A 40 mm server fan stacks two identical housings. Each guides the air round one rotor and carries its motor. Heights are from the outlet face, in mm.

- Ends 40 square, 28 apart; four 3.5 holes on a 32 square. M3 nuts (5.5 across flats, 2.4 high) fit behind. Rivets of 8 grip join two housings.
- Rotor: blade tips Ø36.6, heights 7.4 to 24; hub Ø24.4 from 7.0, ending at 26.3.
- Brass bearing tube on the axis: knurled foot Ø7.6 from 0.8 up, with a Ø7.0 groove from 2.1 to 2.8. It brings 5 mN·m of torque. Its lower bearing, Ø5, goes in from the outlet face, and a Ø23.5 label then covers the base.
- Circuit board Ø24, bore 8.2, heights 4.2 to 5.0. Its 2-wide notch, at the bottom and in to radius 11, needs a key. Four 0.8 pins come through it at radius 7.95, 60° from the top and every 90° on, and end at 3.2.
- Three 1.1 leads leave the board's underside at radius 10.3, about 65° from the top. Hold them in one lane and let them pass both flanges within the square. The inlet-side housing's three also run past the other housing, so six pass that one's outlet flange.
- 12,300 rpm; air to 50 °C; plastics V-0.
- 600,000 a year.

The housing must hold a motor steady in the air stream and still leave the air its way. PBT-GF30 V0, moulded round the tube, gives stiffness and the fire rating. Two mould halves open along the axis, and two slides form the waist between the flanges.

The duct opens from 37.4 to 37.9 mm for draft, which leaves 0.45 to 0.6 mm at the blade tips. Three struts, 2 mm wide at the foot and 5.8 mm deep, stop 1.2 mm short of the hub. They continue as ribs to a 12 mm socket round the tube, 0.1 mm under the board. The lowest strut rises into the board's notch.

One strut is set 3.6 mm aside, so the leads lie next to it behind a barbed hook. The flange notches are 3.6 mm wide, but their entry is 1.0 mm, which holds a 1.1 mm lead in.

Behind each hole the waist is flattened to a radius of 19.85 mm. That clears an M3 nut by 0.03 mm.

CAD program (FreeCAD, mm):

```python
"""Frame. z runs from the outlet face to the inlet, x points up and y to the side of the leads."""

import FreeCAD as App
import Part
from FreeCAD import Vector
from math import radians, tan

DRAFT = 0.6
SLOPE = tan(radians(DRAFT))
SIDE, HOLE_PITCH, HOLE_D = 40, 32, 3.5  # fan 40 mounting face
DEPTH, FLANGE, CORNER_R = 28, 4, 4
WAIST_R, FLAT_W, FLAT_SINK = 20.3, 16.6, 0.1
DUCT_R, MOUTH_R, FLARE = 18.7, 19.8, 3
MOUTH_SIDE = 38.3  # leaves a rim of 0.8 that fills
BASE_D, BASE_T = 24.5, 1.4
NUT_FLAT_R, NUT_FLAT_L = 19.85, 2.6  # behind each hole the waist gives way to an M3 nut
STRUT_W, STRUT_ROOT_W, STRUT_FILLET = 2, 4.8, 0.7
STRUT_ANGLES, LEAD_ANGLE, LEAD_STRUT_OFFSET = (180, 300), 60, 3.6
STRUT_H, STRUT_TAPER, RIB_TOP = 5.8, 4, 4.1  # deep struts run on under the board, which they back, to the socket
NOTCH_W, NOTCH_DEPTH, LIP_T, SLIT_W, SLIT_X = 3.6, 2.4, 1.1, 1, 11.3
HOOK_R, HOOK_W, HOOK_T = 17, 1.8, 1.1
BARB_T, BARB_L, BARB_H = 0.9, 1.2, 1.3  # keeps the leads on their hook
DIMPLE_D, DIMPLE_DEPTH, DIMPLE_R, DIMPLE_ANGLE = 2.2, 0.5, 21.6, 33.5
SOCKET_D, SOCKET_FOOT_D, BASE_INNER_T = 12, 13.6, 2.3  # the base thickens toward the socket of the bearing tube
POCKET_D, POCKET_DEPTH = 5.8, 0.8
GATE_R, GATE_D, GATE_WELL_D, GATE_WELL_DEPTH = 8.5, 1.6, 3.6, 0.4  # the sprue breaks off in a well under the label
TUBE_D = 6.6
FOOT_D = 7.6
TUBE_TOP = 22
TUBE_CHAMFER = 0.2
KEY_D, KEY_W, KEY_Z = 7, 0.7, 2.1
BOARD_D = 24
INDEX_R = 11
BOARD_GAP = 0.3
PAD_R = 10.3
CORE_Z = 8.3
PIN_R = 7.95

ORIGIN, Z = Vector(0, 0, 0), Vector(0, 0, 1)


def prism(points, along):
    """A solid from a closed outline, extruded along a vector."""
    return Part.Face(Part.makePolygon([*points, points[0]])).extrude(along)


def block(length, width, height=DEPTH, x=0, y=0):
    """A box that stands on z = 0, centred on x and y."""
    return Part.makeBox(length, width, height, Vector(x - length / 2, y - width / 2, 0))


def turned(*profile):
    """A solid about z, from its (r, z) outline. Its seam lies toward -x."""
    points = [Vector(-r, 0, z) for r, z in profile]
    return Part.Face(Part.makePolygon([*points, points[0]])).revolve(ORIGIN, Z, 360)


def ring(outer_d, bore, low, high):
    return turned((bore / 2, low), (outer_d / 2, low), (outer_d / 2, high), (bore / 2, high))


def spoke(angle, width, height, offset=0, start=0, length=SIDE, low=0, taper=0):
    """A strip that runs outward at an angle, offset toward the top."""
    right, left = -offset - width / 2, -offset + width / 2
    inset = height * tan(radians(taper))
    section = [
        Vector(start, right, low),
        Vector(start, left, low),
        Vector(start, left - inset, low + height),
        Vector(start, right + inset, low + height),
    ]
    return prism(section, Vector(length, 0, 0)).rotated(ORIGIN, Z, angle)


CHANNEL_OFFSET = LEAD_STRUT_OFFSET - STRUT_W / 2 - NOTCH_W / 2  # the leads lie beside their strut


def waist_room():
    """The room between the flanges, with draft toward both sides."""
    middle, edge = FLANGE + SLOPE * HOLE_PITCH / 2, FLANGE - SLOPE * (SIDE - HOLE_PITCH / 2)
    outline = [(-SIDE, edge), (0, middle), (SIDE, edge), (SIDE, DEPTH - edge), (0, DEPTH - middle), (-SIDE, DEPTH - edge)]
    return prism([Vector(-SIDE, y, z) for y, z in outline], Vector(2 * SIDE, 0, 0))


def lead_relief():
    """The waist runs on into both flanges behind the lips that keep the leads in."""
    return (
        spoke(LEAD_ANGLE, 3 * NOTCH_W, DEPTH - 2 * NOTCH_DEPTH, CHANNEL_OFFSET - NOTCH_W, length=SIDE * 0.7, low=NOTCH_DEPTH)
        .common(Part.makeBox(SIDE, SIDE, DEPTH, Vector(FLAT_W / 2, 0, 0)))
        .cut(Part.makeCylinder(WAIST_R, DEPTH))
    )


def nut_flats():
    """The room that the waist gives up behind the holes of one flange; it runs out on a slope."""
    outline = [(NUT_FLAT_R, 0), (SIDE, 0), (SIDE, DEPTH / 2), (NUT_FLAT_R + 1, FLANGE + 2 * NUT_FLAT_L), (NUT_FLAT_R, FLANGE + NUT_FLAT_L)]
    flat = prism([Vector(x, -FLAT_W / 3, z) for x, z in outline], Vector(0, 2 * FLAT_W / 3, 0))
    return Part.makeCompound([flat.rotated(ORIGIN, Z, angle) for angle in range(45, 360, 90)])


def board_room():
    """The room over the base; the struts are put back across it."""
    return turned((0, BASE_T), (BASE_D / 2 + 0.1, BASE_T), (BASE_D / 2 + 1.2, FLARE), (0, FLARE))


def flare(throat_r):
    """A mouth that opens toward z = 0, as far as the flats allow."""
    return turned((0, 0), (MOUTH_R, 0), (throat_r, FLARE), (0, FLARE)).common(block(MOUTH_SIDE, MOUTH_SIDE))


def tube_outside():
    """From the knurled foot, with its groove for the moulding, over the core's shoulder to the top."""
    foot, r, c = FOOT_D / 2, TUBE_D / 2, TUBE_CHAMFER
    return [(foot, POCKET_DEPTH), (foot, KEY_Z), (KEY_D / 2, KEY_Z), (KEY_D / 2, KEY_Z + KEY_W), (foot, KEY_Z + KEY_W),
            (foot, CORE_Z), (r, CORE_Z), (r, TUBE_TOP - c), (r - c, TUBE_TOP)]


def drafted_plate(height):
    """A square plate with round corners that widens to its full size at the top."""
    reach, inset = SIDE / 2 - CORNER_R, SLOPE * height
    outline = [(inset - SIDE / 2, 0), (SIDE / 2 - inset, 0), (SIDE / 2, height), (-SIDE / 2, height)]
    bar = prism([Vector(x, -reach, z) for x, z in outline], Vector(0, 2 * reach, 0))
    corner = Part.makeCone(CORNER_R - inset, CORNER_R, height, Vector(reach, reach, 0), Z, 90)
    corners = [corner.rotated(ORIGIN, Z, angle) for angle in range(0, 360, 90)]
    return bar.multiFuse([bar.rotated(ORIGIN, Z, 90), *corners]).removeSplitter()


middle, flat = Vector(0, 0, DEPTH / 2), SIDE / 2 - FLAT_SINK
struts = [*((angle, 0) for angle in STRUT_ANGLES), (LEAD_ANGLE, LEAD_STRUT_OFFSET)]
inlet_r = DUCT_R + SLOPE * (DEPTH - 2 * FLARE)

notch = (
    spoke(LEAD_ANGLE, NOTCH_W, NOTCH_DEPTH, CHANNEL_OFFSET, HOOK_R + HOOK_W / 2)
    .common(block(SIDE, SIDE - 2 * LIP_T))
    .fuse(block(SLIT_W, 3 * LIP_T, NOTCH_DEPTH, SLIT_X, SIDE / 2))
    .removeSplitter()
)

outlet_mouth = flare(DUCT_R)
for angle, offset in struts:
    outlet_mouth = outlet_mouth.cut(spoke(angle, STRUT_ROOT_W, FLARE, offset))

ribs = [spoke(angle, STRUT_W, STRUT_H - FLARE, offset, low=FLARE, taper=STRUT_TAPER) for angle, offset in struts]
ribs = ribs[0].multiFuse(ribs[1:]).common(Part.makeCylinder(DUCT_R + 0.5, STRUT_H)).cut(
    Part.makeCylinder(BOARD_D / 2 + BOARD_GAP, STRUT_H, Vector(0, 0, RIB_TOP))
    .cut(spoke(STRUT_ANGLES[0], 2 * STRUT_W, STRUT_H, start=INDEX_R + BOARD_GAP, low=RIB_TOP))
)

# The seam of the ring lies in a strut, clear of the windows
windows = ring(2 * DUCT_R, BASE_D, 0, FLARE)
for angle, offset in struts:
    windows = windows.cut(spoke(angle, STRUT_W, FLARE, offset))
windows = windows.removeSplitter()
windows = windows.makeFillet(STRUT_FILLET, [edge for edge in windows.Edges if edge.BoundBox.ZLength > FLARE / 2])

spider = Part.makeCylinder(DUCT_R, FLARE).cut(windows).cut(board_room())
spider = spider.multiFuse([
    spoke(LEAD_ANGLE, NOTCH_W + BARB_T + 0.2, HOOK_T, CHANNEL_OFFSET - BARB_T / 2 + 0.1, HOOK_R - HOOK_W / 2, HOOK_W),
    spoke(LEAD_ANGLE, BARB_T, HOOK_T + BARB_H, CHANNEL_OFFSET - (NOTCH_W + BARB_T) / 2, HOOK_R - HOOK_W / 2, BARB_L),
    *(spoke(angle, STRUT_W, FLARE, offset, length=BASE_D / 2 + 2) for angle, offset in struts),
    ribs,
    turned((0, BASE_T), (PAD_R + 1, BASE_T), (PIN_R + 1, BASE_INNER_T), (SOCKET_FOOT_D / 2, BASE_INNER_T), (SOCKET_D / 2, RIB_TOP), (0, RIB_TOP)),
]).removeSplitter()
spider = (
    spider.cut(Part.makeCylinder(POCKET_D / 2, POCKET_DEPTH))
    .cut(turned(*tube_outside(), (0, TUBE_TOP), (0, POCKET_DEPTH)))
    .cut(ring(GATE_WELL_D, GATE_D, 0, GATE_WELL_DEPTH).translated(Vector(-GATE_R, 0, 0)))
    .cut(Part.makeCylinder(GATE_D / 2, 0.1, Vector(-GATE_R, 0, 0)))
)

low = flat * (1 - SLOPE)
outline = [(flat, 0), (low, flat), (-low, flat), (-flat, 0), (-low, -flat), (low, -flat)]
nut_room = nut_flats().common(waist_room())
waist = (
    Part.makeCylinder(WAIST_R, DEPTH)
    .multiFuse([block(FLAT_W, SIDE), block(SIDE, FLAT_W)])
    .removeSplitter()
    .common(prism([Vector(x, y, 0) for x, y in outline], Vector(0, 0, DEPTH)))
    .cut(nut_room)
    .cut(nut_room.mirror(middle, Z))
)

# Flanges
flange = drafted_plate(FLANGE + 0.2)
for x in (-HOLE_PITCH / 2, HOLE_PITCH / 2):
    for y in (-HOLE_PITCH / 2, HOLE_PITCH / 2):
        flange = flange.cut(Part.makeCylinder(HOLE_D / 2, DEPTH, Vector(x, y, 0)))
flange = flange.cut(notch)
frame = flange.fuse(flange.mirror(middle, Z)).cut(waist_room()).cut(lead_relief())
# Round waist with four flats
frame = frame.fuse(waist).removeSplitter()
# Duct
frame = (
    frame.cut(Part.makeCylinder(DUCT_R, FLARE))
    .cut(Part.makeCone(DUCT_R, inlet_r, DEPTH - 2 * FLARE, Vector(0, 0, FLARE)))
    .cut(outlet_mouth)
    .cut(flare(inlet_r).mirror(middle, Z))
)
# Base and struts, the way out for the leads, and the dimples
frame = frame.fuse(spider).removeSplitter().cut(notch)
dimple = Part.makeCylinder(DIMPLE_D / 2, DIMPLE_DEPTH, Vector(DIMPLE_R, 0, 0))
for i in range(4):
    frame = frame.cut(dimple.rotated(ORIGIN, Z, DIMPLE_ANGLE + 90 * i))

result = frame.removeSplitter()
Part.show(result)
```
